Design the wheel that turns a rubber track at the rear of a mower's track frame, in mud and grit; the yearly need is 120. Its axis lies 150 mm above the ground and the track is 50 mm thick there, with two rows of guide horns 28 mm apart and, between them, tooth pockets 26 mm wide and 44 mm long at 72 mm pitch. It mounts on a hub with a 79.95 mm pilot and a 128 mm flange that has four M10 threads on a 104 mm circle, and the track loads it radially with up to 28 kN.

Grit between rubber and rim sets this wheel's life, so it is a plain disc cut from 20 mm wear plate of 450 HB.

The radius follows from the ground: 150 − 50 = 100 mm. The 20 mm thickness leaves 4 mm to the guide horns on each side. The rim runs over the row of pockets, so it bears on the 28 mm lands between them.

The centre is bored to 80 mm, 0.05 mm over the hub's pilot, so the pilot carries the load and the screws only clamp. The pressure there is 28,000 / (80 × 20) = 17.5 MPa. Four 11 mm holes on the 104 mm circle take the M10 screws. They are drilled in a jig after the bore is finished. The web has no windows.

The part in CadQuery (millimetres):

```python
"""Rear idler."""

import cadquery as cq

CLEAR = {3: 3.4, 4: 4.5, 5: 5.5, 6: 6.6, 8: 9, 10: 11, 12: 13.5, 16: 17.5}
REAR_IDLER = (1180, 150, 100)  # the track has 47 links
WHEEL_T = 20
IDLER_HUB_D = 80
IDLER_PCD = 104

radius = REAR_IDLER[2]

result = (
    cq.Workplane("XY")
    .circle(radius)
    .circle(IDLER_HUB_D / 2)
    .polarArray(IDLER_PCD / 2, 45, 360, 4)
    .circle(CLEAR[10] / 2)
    .extrude(WHEEL_T)
)
```
